Six lightening windows in the middle of a drone's aluminium top deck need a cover that keeps dirt off the electronics below. Together they fill a hexagon centred on the deck, 48 mm across its flats in x and about 60 mm between its points in y, with 3 mm ribs between them. The deck is flat around them, and the nearest screw heads are centred 48.5 mm to either side. A strapped payload may press on this area with 26 N in a landing. It should weigh no more than 2 g; 300 are needed each year.

The deck's rim and ribs carry the payload, so the cover only bridges small windows. A flat 0.5 mm ABS sheet is enough and weighs about 1.6 g (2,970 mm² x 0.5 mm).

I repeat the hexagon 4 mm larger all round, 56 mm across the flats. That gives a 4 mm glued rim, and the 3 mm ribs add glue area in the middle. Screws would need holes and lands in the deck for a part that bears almost nothing. The corners have a 2 mm radius, so that they don't catch and lift. Laser cutting needs no tool, which suits 300 a year.

CAD program (FreeCAD, mm):

```python
"""Badge."""

import FreeCAD as App
import Part
from FreeCAD import Vector

CORNER_R = 2
BADGE_W, BADGE_L, BADGE_SIDE, BADGE_T = 56, 70, 36, 0.5
SIDES = (1, -1)
BADGE_CORNERS = [Vector(s * x, s * y, 0) for s in SIDES for x, y in ((BADGE_W / 2, -BADGE_SIDE / 2), (BADGE_W / 2, BADGE_SIDE / 2), (0, BADGE_L / 2))]

outline = Part.makePolygon(BADGE_CORNERS + BADGE_CORNERS[:1])
badge = Part.Face(outline).extrude(Vector(0, 0, BADGE_T))
corner_edges = [e for e in badge.Edges if abs(e.CenterOfMass.z - BADGE_T / 2) < 1e-4]
badge = badge.makeFillet(CORNER_R, corner_edges)

result = badge
Part.show(result)
```
